- Closes the rear of a servo motor over brake, resolver and leads; carries both connectors.
- Datum: joint with the housing z = 0, motor axis, y up.
- Housing: 70 square, R6 corners; five grooves a side, 13 apart and 0.3 deep; M3 threads at ±29, ±29, in lands 8.5 in diameter that meet the cover at z = 0; 1 mm gasket on the face 0.8 below them.
- Bearing shield: flange 61.95 diameter reaches z = 1.6; a bell 49 in diameter follows.
- The turning shaft ends at z = 64.5.
- Leads loop at up to 31 mm radius in the upper half.
- Two M23 receptacles on top, at y = 35: centres z = 14.6, 14 to each side; flange 25.7 square, four M2.5 19.8 apart, 16 mm passage, gasket 18 x 23 x 1.
- Room: 70 square, 85 long.
- IP65, hosed down; removed for service from the rear.
- 3,000 a year.

A deep, closed shell with bosses is a die casting: A380, painted. Walls are 3.5 mm at the mouth, with 0.8° of draft outside and 1.2° inside. The rear is a shallow dome, 2.8 mm thick, and the cover is 69 mm long, which clears the shaft's end by 1.7 mm.

A recess 62.2 mm in diameter and 2.2 mm deep fits over the shield's flange and centres the cover. The upper screws sit in wells, cored from both ends with a 6 mm web drilled between. The lower corners are cut back to 2.5 mm lugs, so short screws do there.

The connector platform is milled level with the housing. Its M2.5 holes are blind, 5.2 mm deep, so no screw opens into the sealed room; a rib under the roof gives the inner ones their depth. Seats 0.8 mm deep set the squeeze of the connector gaskets. The long grooves carry on the housing's lines.

The part in CadQuery (millimetres):

```python
"""Rear cover."""

from math import cos, radians, sin, sqrt, tan
import cadquery as cq

FRAME, CORNER_R = 70, 6
GROOVE_PITCH = 13
GROOVE_R = 0.6
TAP_DRILL = {2.5: 2.05, 3: 2.5, 4: 3.3}
CLEARANCE = {2.5: 2.9, 3: 3.4, 4: 4.5}
HOUSING_END_X = 65
COVER_SCREW_AT = FRAME / 2 - CORNER_R
ROOT_R = 0.5
COVER_X, COVER_L, COVER_DRAFT = HOUSING_END_X, 69, 0.8
DOME_R, DOME_EDGE_R = 125, 1.5
PLATFORM_L = 32
FIELD_W, FIELD_FROM, FIELD_R, FIELD_DEPTH = 54, 28.5, 4, 0.5
FLARE_R = 1.9  # each groove as (place along the cover, radius); it is half as deep as its radius
LONG_GROOVE, SHORT_GROOVE = [(-1, GROOVE_R), (COVER_L, FLARE_R)], [(38, 0.1), (44, 1.1), (COVER_L, FLARE_R)]
REBATE_AT = 28.3
CHANNEL_D = 6.2
FOOT_T = 2.5  # lugs of the lower screws
WELL_D, WELL_FROM, CORED_D, CORED_DEPTH = 6.2, 32, 5.5, 26  # wells and cored leads of the upper screws
COVER_WALL, DOME_WALL, ROOM_DRAFT, ROOM_CORNER_R, ROOM_FILLET = 3.5, 2.8, 1.2, 7.3, 5
ROOF_RIB_W, ROOF_RIB_H, ROOF_RIB_R = 13.6, 3.2, 2.6
PAD_W, PAD_H, RECESS_D, RECESS_DEPTH, RECESS_LEAD_IN = 4, 1.2, 62.2, 2.2, 0.4
PORT_D = 16
PORT_DEPTH = 10
PORT_SEAT_D = 24
BASE_THREAD, BASE_DRILL = 4.5, 5.2  # blind
GASKET_GAP = 0.8
PLUG_X = 79.6
PLUG_Y = 14
BASE_HOLES = 19.8


def polar(r, angle):
    return r * cos(radians(angle)), r * sin(radians(angle))


def slope(length, angle):
    return length * tan(radians(angle))


UPPER_HOLES = [(side * COVER_SCREW_AT, COVER_SCREW_AT) for side in (1, -1)]
LOWER_HOLES = [(side * COVER_SCREW_AT, -COVER_SCREW_AT) for side in (-1, 1)]
BASE_SCREWS = [(a * BASE_HOLES / 2, b * BASE_HOLES / 2) for a, b in ((1, 1), (-1, 1), (-1, -1), (1, -1))]


def cover_side(z):
    """Half the cover's width at z."""
    return FRAME / 2 - slope(z, COVER_DRAFT)


def dome(inset):
    plane = cq.Plane(origin=(0, 0, COVER_L - DOME_R), xDir=(0, 0, -1), normal=(0, 1, 0))
    return cq.Workplane(plane).sphere(DOME_R - inset)


def cover_room():
    """The core. The roof's rib takes the connectors' inner screws; with three pads it centres the cover on the shield."""
    inside = FRAME / 2 - COVER_WALL
    corners = [
        cq.Location((0, 0, 0), (0, 0, 1), angle) * cq.Location((sqrt(2) * COVER_SCREW_AT, 0, 0))
        for angle in (45, 135, 225, 315)
    ]
    section = (
        cq.Sketch()
        .rect(2 * inside, 2 * inside)
        .push(corners)
        .circle(ROOM_CORNER_R, mode="s")
        .reset()
        .vertices()
        .fillet(ROOM_FILLET)
        .reset()
        .push([(-inside, 0), (inside, 0)])
        .rect(2 * PAD_H, PAD_W, mode="s")
        .reset()
        .push([(0, -inside)])
        .rect(PAD_W, 2 * PAD_H, mode="s")
        .reset()
        .push([(0, inside)])
        .rect(ROOF_RIB_W, 2 * ROOF_RIB_H, mode="s")
        .reset()
        .vertices(cq.selectors.BoxSelector((-ROOF_RIB_W, inside - 0.01, -1), (ROOF_RIB_W, inside + 0.01, 1)))
        .fillet(ROOF_RIB_R)
        .reset()
    )
    return (
        cq.Workplane("XY", origin=(0, 0, -2))
        .placeSketch(section)
        .extrude(COVER_L, taper=ROOM_DRAFT)
        .intersect(dome(DOME_WALL))
        .faces(">Z")
        .edges()
        .fillet(ROOT_R)
    )


def cover_groove(angle, offset, sections):
    """A groove in the side that faces that way; it flares and deepens toward the dome."""
    rings = [
        cq.Wire.makeCircle(r, cq.Vector(cover_side(z) + r / 2, offset, z), cq.Vector(0, 0, 1))
        for z, r in sections
    ]
    return cq.Solid.makeLoft(rings, True).rotate(cq.Vector(0, 0, 0), cq.Vector(0, 0, 1), angle)


def label_field():
    """The sunk panel behind the connectors; it runs out into the dome."""
    half, length = FIELD_W / 2, COVER_L - FIELD_FROM
    floor = cq.Plane(
        origin=(0, cover_side(FIELD_FROM) - FIELD_DEPTH, FIELD_FROM),
        xDir=(-1, 0, 0),
        normal=(0, *polar(1, COVER_DRAFT)),
    )
    far = half + slope(length, COVER_DRAFT)
    outline = (
        cq.Sketch()
        .polygon([(-half, 0), (half, 0), (far, length), (-far, length), (-half, 0)])
        .vertices("<Y")
        .fillet(FIELD_R)
        .reset()
    )
    return cq.Workplane(floor).placeSketch(outline).extrude(CORNER_R)


def cover_casting():
    """The shell with its grooves and cored holes."""
    # The long grooves carry on the housing's fine lines; the short ones between them run out to a point
    grooves = [cover_groove(angle, k * GROOVE_PITCH, LONG_GROOVE) for angle, rows in ((0, (-1, 0, 1, 2)), (180, (-2, -1, 0, 1)), (270, (-1, 0, 1))) for k in rows]
    grooves += [cover_groove(angle, (k + 0.5) * GROOVE_PITCH, SHORT_GROOVE) for angle, rows in ((0, (-2, -1, 0, 1)), (180, (-2, -1, 0, 1)), (270, (-1, 0))) for k in rows]
    cover = (
        cq.Workplane("XY")
        .placeSketch(cq.Sketch().rect(FRAME, FRAME).vertices().fillet(CORNER_R).reset())
        .extrude(COVER_L + 1, taper=COVER_DRAFT)
        .intersect(dome(0))
        .faces(">Z")
        .edges()
        .fillet(DOME_EDGE_R)
    )
    # Connector platform, milled level with the housing
    platform_h = CORNER_R + 1.5
    platform = (
        cq.Workplane("XY", origin=(0, FRAME / 2 - CORNER_R - 1 + platform_h / 2, 0))
        .rect(FRAME, platform_h)
        .extrude(PLATFORM_L, taper=COVER_DRAFT)
        .intersect(cq.Workplane("XY").box(2 * FRAME, FRAME, 2 * FRAME))
    )
    cover = cover.union(platform)
    # The lower corners are cut back to a thin lug, with a channel for the screw's head
    growth = 2 * slope(COVER_L, COVER_DRAFT)
    for x, y in LOWER_HOLES:
        channel = (
            cq.Workplane("XY", origin=(x, y - CORNER_R, FOOT_T))
            .slot2D(2 * CORNER_R + CHANNEL_D, CHANNEL_D, 90)
            .workplane(offset=COVER_L)
            .slot2D(2 * CORNER_R + CHANNEL_D + growth, CHANNEL_D + growth, 90)
            .loft(ruled=True)
        )
        cover = cover.cut(channel)
    for side in (1, -1):
        rebate = (
            cq.Workplane("XY", origin=(side * FRAME / 2, -REBATE_AT - CORNER_R, FOOT_T))
            .rect(2 * CORNER_R, 2 * CORNER_R)
            .workplane(offset=COVER_L)
            .rect(2 * CORNER_R + growth, 2 * CORNER_R + growth)
            .loft(ruled=True)
        )
        cover = cover.cut(rebate)
    cover = cover.cut(cq.Compound.makeCompound(grooves)).cut(label_field()).cut(cover_room())
    # The upper screws: stout pins core a well from the dome and a lead from the mouth; the web between them is drilled
    well_l, lead_l = COVER_L - WELL_FROM, CORED_DEPTH + 1
    for x, y in UPPER_HOLES:
        well = cq.Solid.makeCone(WELL_D / 2, WELL_D / 2 + slope(well_l, ROOM_DRAFT), well_l, cq.Vector(x, y, WELL_FROM))
        lead = cq.Solid.makeCone(CORED_D / 2 + slope(lead_l, ROOM_DRAFT), CORED_D / 2, lead_l, cq.Vector(x, y, -1))
        cover = cover.cut(well).cut(lead)
    return cover


recess = (
    cq.Workplane("XZ")
    .polyline([(0, 0), (RECESS_D / 2 + RECESS_LEAD_IN, 0), (RECESS_D / 2, RECESS_LEAD_IN), (RECESS_D / 2, RECESS_DEPTH), (0, RECESS_DEPTH)])
    .close()
    .revolve(360, (0, 0, 0), (0, 1, 0))
)
cover = (
    cover_casting()
    .cut(recess)
    .cut(cq.Workplane("XY").pushPoints(UPPER_HOLES).circle(CLEARANCE[3] / 2).extrude(WELL_FROM))
    .cut(cq.Workplane("XY").pushPoints(LOWER_HOLES).circle(CLEARANCE[3] / 2).extrude(FOOT_T))
)
for y in (PLUG_Y, -PLUG_Y):
    platform = cq.Plane(origin=(y, FRAME / 2, PLUG_X - COVER_X), xDir=(1, 0, 0), normal=(0, 1, 0))
    cover = (
        cover.cut(cq.Workplane(platform).circle(PORT_D / 2).extrude(-PORT_DEPTH))
        .cut(cq.Workplane(platform).circle(PORT_SEAT_D / 2).extrude(-GASKET_GAP))
        .cut(cq.Workplane(platform).pushPoints(BASE_SCREWS).circle(2.5 / 2).extrude(-BASE_THREAD))
        .cut(cq.Workplane(platform).pushPoints(BASE_SCREWS).circle(TAP_DRILL[2.5] / 2).extrude(-BASE_DRILL))
    )

result = cover
```
